After each crimp, something must push the two handles of a hand crimper apart again. They hinge on a 5.5 mm pin, and behind it each handle is a channel, 6.4 mm wide inside, with a half-round floor. With the tool nearly shut, the floors lie about 27 mm to either side of the centreline at 33 mm behind the pin's axis. From there the handles open by 28° between them and close by another 5°. Near the open end, at least 145 N mm is needed to overcome weight, friction and a trailing pawl. A ratchet occupies the space between the channels, so only the pin's surroundings and the channel floors are free. Life is 25,000 strokes; 8,000 tools a year.

The free space suits a torsion spring: a coil round the pin and a long leg along each channel.

The wire is 1.4 mm, with 3.32 turns of 11.4 mm mean diameter. The body is 3.32 × 1.45 + 1.4 = 6.2 mm long and just fits the 6.4 mm channel, so there is no room for thicker wire or more turns.

Counting the legs' bending, the rate is about 4.7 N mm per degree. Coiled to be wound 37° at the open end, it gives about 170 N mm there. Fully closed it is wound 70° and gives 330 N mm, or 330 / 0.27 mm³ = 1,220 MPa before the curvature factor. That is high for spring wire and needs a life test.

Closing the handles winds the coil tighter, the favourable direction. The 39.7 mm legs slope from the coil's ends to its middle plane, so their tips rest in the bottom of the half-round floors and cannot slip sideways.

The model, in CadQuery:

```python
"""Opening spring, drawn as it lies in the nearly shut tool, wound 65° from its free shape.

The origin is the coil's centre, 2.2 mm behind the pin's axis, as the coil lies back against the pin. x runs towards the grips.
"""

import math

import cadquery as cq

WIRE_D, COIL_R, COIL_TURNS, COIL_PITCH, LEG_L = 1.4, 5.7, 3.32, 1.45, 39.7


def turned(point, angle):
    x, y = point
    a = math.radians(angle)
    return cq.Vector(x * math.cos(a) - y * math.sin(a), x * math.sin(a) + y * math.cos(a), 0)


def spring_wire():
    """The legs slope from the coil's ends to its middle plane."""
    wrap = 360 * COIL_TURNS % 360
    height = COIL_TURNS * COIL_PITCH
    coil = cq.Wire.makeHelix(COIL_PITCH, height, COIL_R, center=cq.Vector(0, 0, -height / 2)).Edges()[0]
    legs = [
        cq.Edge.makeLine(cq.Vector(COIL_R, -LEG_L, 0), coil.startPoint()),
        cq.Edge.makeLine(coil.endPoint(), turned((COIL_R, LEG_L), wrap)),
    ]
    wire = cq.Wire.assembleEdges([legs[0], coil, legs[1]])
    return wire.rotate(cq.Vector(0, 0, 0), cq.Vector(0, 0, 1), 180 - wrap / 2)


wire = spring_wire()
result = (
    cq.Workplane(cq.Plane(origin=wire.startPoint(), normal=wire.tangentAt(0)))
    .circle(WIRE_D / 2)
    .sweep(cq.Workplane(obj=wire), isFrenet=True, transition="transformed")
)
```
